Please design the turning seal of an eight-way solvent selector. It connects the centre passage of a flat, lapped stator to any one of eight passages, or to none when parked halfway between two. All passages are 1.5 mm wide; the eight lie at 13 mm radius, 45° apart. Pressure is 7 bar, and the liquids include DMF and piperidine.

The rotor sits in a steel cup, 31 mm in bore, with its floor 4 mm behind the sealing plane and its rim 0.5 mm behind it. Three 3 mm pins stand 2 mm out of the floor at 7.5 mm radius, at 90°, 210° and 270° from the direction in which the valve connects, clockwise as seen from the stator. Springs press the cup forward with 745 N. The valve turns at 180° a second at most, by a drive rated at 2 N m. Fitters replace this part in the field. Yearly need: 300.

Low friction against the stator and resistance to the solvents point to PTFE. It creeps under load, but here the cup backs the whole disc and holds its rim. The disc is turned from rod, its groove and pin holes are milled, and its face is lapped.

It is 4 mm thick, so it stands 0.5 mm proud of the rim, and 30.94 mm across. The 745 N on the 30.5 mm face makes about 10 bar, above the 7 it must hold. At a friction of 0.15 the face takes 1.1 N m.

The groove is 2 mm wide and 1.2 deep and runs from the centre to the 13 mm radius. About 1.3 mm of face seals outside its end. Parked between two ports, it is 3.2 mm clear of both.

Three blind holes, 3.1 mm wide and 2.1 deep, fit the pins. Their uneven spacing lets the rotor go in one way only.

The part in build123d (millimetres):

```python
"""Large rotor. z = 0 is its sealing face and z runs back into the cup; the valve connects along x."""

import math
from typing import NamedTuple
from build123d import *

DOWN = (0, 0, -1)


class ValveSize(NamedTuple):
    thread: float  # of nose and collar, pitch 1
    collar: float
    head: float
    head_high: float
    rotor: float
    land: float  # its sealing face, across
    groove: float  # its width
    port_circle: float
    face_circle: float  # where the passages meet the rotor
    ports: int
    first_port: float  # degrees from the housing's x
    pin_circle: float
    weep: tuple  # radius and angle of the drain
    disc: float  # thickness of a disc spring
    stack: float  # five of them, as fitted
    bar: float

    @property
    def pocket(self):
        return self.rotor + 2


LARGE = ValveSize(44, 48, 40, 13, 31, 31, 2, 13, 13, 8, 22.5, 18.9, (17, 270), 0.8, 4.7, 7)  # 745 N: 10 bar on the rotor's face
ROTOR_PIN, ROTOR_PIN_OUT, ROTOR_PIN_CIRCLE, ROTOR_PIN_ANGLES = 3, 2, 7.5, (90, 210, 270)  # uneven, so that the rotor fits one way only
ROTOR_T = 4
LAND_HIGH = 0.4
BASED = (Align.CENTER, Align.CENTER, Align.MIN)


class Holes(NamedTuple):
    """A pattern of like holes.

    kind: cut (by the laser), drill, flat (bottomed), ream, bore, sink (a cone), chamfer (of a bore's mouth), tap, port (tapped, with a flat
    sealing floor) or the clinch nut that they take.
    """

    kind: str
    d: float
    depth: float
    spots: list
    along: tuple
    pitch: float = 0
    blind: bool = False

    @property
    def core(self):
        return round((self.d - self.pitch) * 20 + 0.01) / 20

    @property
    def core_depth(self):
        return self.depth + 2 * self.pitch * self.blind + 0.2 * (self.kind == "port")


def drill(patterns):
    """Cuts the hole patterns from the part in hand; a blind thread has its core hole run on."""
    for h in patterns:
        with Locations(*[Plane(spot, z_dir=h.along).location for spot in h.spots]):
            if h.kind == "sink":
                Cone(h.d / 2, 0, h.depth, align=BASED, mode=Mode.SUBTRACT)
            elif h.kind == "chamfer":
                Cone(h.d / 2 + h.depth, h.d / 2, h.depth, align=BASED, mode=Mode.SUBTRACT)
            else:
                Cylinder(h.d / 2, h.depth, align=BASED, mode=Mode.SUBTRACT)
            if h.pitch and h.blind:
                Cylinder(h.core / 2, h.core_depth, align=BASED, mode=Mode.SUBTRACT)


def half_section(outside, inside=None):
    """The sketch of a turned piece: (r, z) along its outside, and along its bore the same way."""
    inside = inside or [(0, outside[0][1]), (0, outside[-1][1])]
    with BuildSketch(Plane.XZ) as section:
        Polygon(*outside, *reversed(inside), align=None)
    return section.sketch


def rounded(w, h, r, plane, spots=((0, 0),)):
    with BuildSketch(plane) as sketch:
        with Locations(*spots):
            Circle(w / 2) if w == h and r > w / 2 - 0.1 else SlotOverall(max(w, h), min(w, h), 90 * (h > w)) if 2 * r >= min(w, h) else RectangleRounded(w, h, r)
    return sketch.sketch


def polar(r, degrees, z=0):
    return (r * math.cos(math.radians(degrees)), r * math.sin(math.radians(degrees)), z)


def at_z(z, spots):
    return [(x, y, z) for x, y in spots]


GROOVE_DEEP, ROTOR_PINS = 1.2, [polar(ROTOR_PIN_CIRCLE, a)[:2] for a in ROTOR_PIN_ANGLES]
ROTOR_HOLES = [Holes("flat", ROTOR_PIN + 0.1, ROTOR_PIN_OUT + 0.1, at_z(ROTOR_T, ROTOR_PINS), DOWN, blind=True)]


def rotor_section(size):
    """The whole face seals where the land is as wide as the disc, as here; a narrower land would stand proud of the rest."""
    r, land = size.rotor / 2 - 0.03, size.land / 2
    face = [(land, 0), (land + LAND_HIGH, LAND_HIGH), (r - 0.2, LAND_HIGH), (r, LAND_HIGH + 0.2)] if land < r else [(r - 0.2, 0), (r, 0.2)]
    return [*face, (r, ROTOR_T - 0.4), (r - 0.4, ROTOR_T)]


size = LARGE

w = size.groove
with BuildPart() as rotor:
    revolve(half_section(rotor_section(size)), Axis.Z)
    extrude(rounded(size.face_circle + w, w, w, Plane.XY, [(size.face_circle / 2, 0)]), GROOVE_DEEP, mode=Mode.SUBTRACT)
    drill(ROTOR_HOLES)

result = rotor.part
```
